A drone's battery is changed through an opening in the top of its fuselage. This part closes the opening and continues the body's outer surface.

Datum: x forward, y left from the centreline, z up from the chord plane, in mm.

- Opening: x −10 to 170, everything above z 32.
- Body outline at x = −42, 60, 160, 208: half width 47, 49, 48, 46; top 62, 63, 60, 54; superellipse exponent 5, 5, 5, 4.5. It is widest at z 14 and leans in 1.5° from there.
- A bow is bonded inside each end. The bows stand on the frame at z 32 and hold the magnets.
- The battery reaches z 54, 35.7 either side of the centreline. Its catch stands higher, to z 59.4, at x 5 to 9 and 12 either side of the centreline.
- Air may lift it with about 4 N.
- It is removed by hand at every battery change, outdoors, −10 to 40 °C.
- 300 a year.

This is a smooth shell with an open underside, handled every flight, so it should be light and hard to crack. Polycarbonate suits that. It is vacuum-formed from 1.5 mm sheet, which draws down to about 1 mm. The sides lean in towards the top, so the shell lifts off its tool.

The body's curve stiffens the shell along its length, and the bows hold its two ends in shape. Across its width it stays soft between them: halfway along, a lower edge gives roughly 1 mm for each newton that a hand presses it in, and springs back. So the hatch must be gripped at an end, over a bow, and not in the middle. Handled like that it needs no flanges or ribs, and the part stays a plain skin that only needs trimming.

I trim it 0.4 mm short at both ends and along the lower edges. The hatch then stands on its bows and never on its own thin rim, and it drops in without rubbing as the plastic grows and shrinks.

CAD program (build123d, mm):

```python
"""Hatch."""

import functools
import math
from bisect import bisect
from itertools import accumulate
from build123d import *

SHELL = 1.0
SEAM_Z = 14
FUSELAGE = [(x, -half, half, low, high, full, SEAM_Z) for x, half, low, high, full in [
    (-243, 17, 5, 32, 3), (-218, 25, -1, 40, 3.5), (-170, 34, -18, 48, 4), (-120, 41, -34, 56, 4.5), (-42, 47, -41, 62, 5), (60, 49, -42, 63, 5), (160, 48, -41, 60, 5), (208, 46, -38, 54, 4.5)]]
HATCH_X, HATCH_Z, HATCH_GAP = (-10, 170), 32, 0.4


def block(x, y, z, r=0, mode=Mode.ADD, place=Location()):
    """A box between three pairs of limits; r rounds its upright edges."""
    (x0, x1), (y0, y1), (z0, z1) = sorted(x), sorted(y), sorted(z)
    plane = Plane(place * Pos((x0 + x1) / 2, (y0 + y1) / 2, z0))
    with BuildSketch(plane) as outline:
        RectangleRounded(x1 - x0, y1 - y0, r) if r else Rectangle(x1 - x0, y1 - y0)
    return extrude(outline.sketch, amount=z1 - z0, dir=plane.z_dir, mode=mode)


def span(half):
    return (-half, half)


ALL = span(700)
CUT, CLIP = Mode.SUBTRACT, Mode.INTERSECT


def section(x, y0, y1, z0, z1, n, mid, slope, side):
    """The outline across X at x: y0 to y1 wide at height mid, z0 to z1 high. n: 2 an ellipse, 3 full, 6 nearly square; (above, below) if they differ. Both halves lean in from mid by slope, the draft."""
    y, half, edges = (y0 + y1) / 2, (y1 - y0) / 2, []
    for high, power in zip((z1 - mid, z0 - mid), n if isinstance(n, tuple) else (n, n)):
        if abs(high) < 1e-6:
            edges.append(Edge.make_line((x, y1, mid), (x, y0, mid)))
            continue
        lean = min(slope * abs(high), 0.6 * half)
        turns = [k * math.pi / 400 for k in range(401)]
        rise = [abs(math.sin(t)) ** (2 / power) if 0 < k < 400 else 0 for k, t in enumerate(turns)]
        fine = [Vector(x, y + (half - lean * r) * math.copysign(abs(math.cos(t)) ** (2 / power), math.cos(t)), mid + high * r) for t, r in zip(turns, rise)]
        run = [0, *accumulate((b - a).length for a, b in zip(fine, fine[1:]))]
        spots = [(bisect(run, s := run[-1] * k / 12) - 1, s) for k in range(1, 12)]
        points = [fine[0], *(fine[i] + (fine[i + 1] - fine[i]) * ((s - run[i]) / (run[i + 1] - run[i])) for i, s in spots), fine[-1]]
        ways = [Vector(0, -lean, way * high).normalized() * (run[-1] / 12) for way in (1, -1)]
        edges.append(Edge.make_spline(points, ways, parameters=list(range(13)), scale=False))
    return Wire([edges[side < 0], Edge.make_line((x, y0, mid), (x, y1, mid))] if side else edges)


def rounded(s, depth, how):
    """Rows that close the end s over depth: a "dome", a barrel about "y" or "z" (which narrows at its tip, for draft), or "flat" with an edge of that radius."""
    x, y0, y1, z0, z1, n, mid = s
    y, out = (y0 + y1) / 2, []
    for f in (0.12, 0.2, 0.3, 0.4, 0.5, 0.6, 0.7, 0.8, 0.87, 0.93, 0.97, 0.99, 1):
        fy, fz = {"dome": (f, f), "y": (1, f), "z": (f, 1 - (1 - f) ** 4 * 1.3), "flat": (1, 1)}[how]
        edge = abs(depth) * (1 - f) * (how == "flat")
        out.append((x + depth * (1 - math.sqrt(1 - f * f)), y + (y0 - y) * fy + edge, y + (y1 - y) * fy - edge, mid + (z0 - mid) * fz + edge, mid + (z1 - mid) * fz - edge, n, mid))
    return out


def even(rows):
    """Rows at even steps, on curves that pass through the given ones and never overshoot them: a loft through uneven sections bulges."""
    flat = [(*r[:5], *(r[5] if isinstance(r[5], tuple) else (r[5], r[5])), r[6]) for r in rows]
    steps = [math.hypot(b[0] - a[0], max(abs(v - u) for u, v in zip(a[1:5], b[1:5]))) for a, b in zip(flat, flat[1:])]
    rates = [[(v - u) / h for u, v in zip(a, b)] for a, b, h in zip(flat, flat[1:], steps)]
    slopes = [rates[0], *([2 * p * q / (p + q) if p * q > 0 else 0 for p, q in zip(a, b)] for a, b in zip(rates, rates[1:])), rates[-1]]
    out, count = [], min(max(round(sum(steps) / 15), 20), 40)
    for i in range(count):
        s, k = i * sum(steps) / (count - 1), 0
        while k < len(steps) - 1 and s > steps[k]:
            s, k = s - steps[k], k + 1
        t, h = s / steps[k], steps[k]
        r = [(1 + 2 * t) * (1 - t) ** 2 * a + t * (1 - t) ** 2 * h * p + t * t * (3 - 2 * t) * b + t * t * (t - 1) * h * q for a, b, p, q in zip(flat[k], flat[k + 1], slopes[k], slopes[k + 1])]
        out.append((*r[:5], (r[5], r[6]), r[7]))
    return out


def laid(rows, wall, start, end, past):
    rows = [(*r[:5], r[5] if len(r) > 5 else 2.5, r[6] if len(r) > 6 else (r[3] + r[4]) / 2) for r in rows]
    if wall:
        slope = lambda k, i: (rows[min(k + 1, len(rows) - 1)][i] - rows[max(k - 1, 0)][i]) / (rows[min(k + 1, len(rows) - 1)][0] - rows[max(k - 1, 0)][0])
        rows = [(r[0], *(r[i] + wall * math.hypot(1, slope(k, i)) * (1 if i % 2 else -1) for i in range(1, 5)), *r[5:]) for k, r in enumerate(rows)]
    for way, how in ((1, start), (-1, end)):
        first, rest = (rows[0], rows[1:]) if way > 0 else (rows[-1], rows[-2::-1])
        first = (first[0] + way * (wall if how else -past * bool(wall)), *first[1:])
        rows = ((rounded(first, way * max(how[0] - wall, 1), how[1]) if how else [first]) + rest)[::way]
    return even(rows)


def body(rows, wall=0.0, start=None, end=None, side=0, past=1.0, draft=1.5, at=Plane.XY):
    """A smooth solid along X through rows (x, y0, y1, z0, z1, n, mid); n and mid may be left off; mid = z0 (a flat bottom) is for solid bodies with square or dome ends only.
    start, end: (depth, "dome", "y", "z" or "flat") closes that end inside the first or last x, round or with an edge radius, and the next row lies further in than depth; None cuts it square and leaves it open.
    With wall: the room inside, which runs past an open end. side: 1 or -1 gives only what lies above or below mid; a room then reaches 1 past it, so that a half shell is the one less the other. at: where X, Y and Z lie."""
    rows = [(*r[:6], r[6] - side * bool(wall)) for r in laid(rows, wall, start, end, past)]
    near = [(rows[max(k - 1, 0)], rows[min(k + 1, len(rows) - 1)]) for k in range(len(rows))]
    steep = [min(math.hypot(1, max(abs(b[1] - a[1]), abs(b[2] - a[2])) / (b[0] - a[0])), 4) for a, b in near]
    return Solid.make_loft([at * section(*r, math.tan(math.radians(draft)) * s, side) for r, s in zip(rows, steep)])


@functools.cache
def fuselage_body(inset=0.0):
    return body(FUSELAGE, inset, start=(7, "flat") if inset < 3 else None)


with BuildPart() as hatch:
    add(fuselage_body())
    add(fuselage_body(SHELL), mode=CUT)
    block((HATCH_X[0] + HATCH_GAP, HATCH_X[1] - HATCH_GAP), ALL, (HATCH_Z + HATCH_GAP, 100), mode=CLIP)

result = hatch.part
```
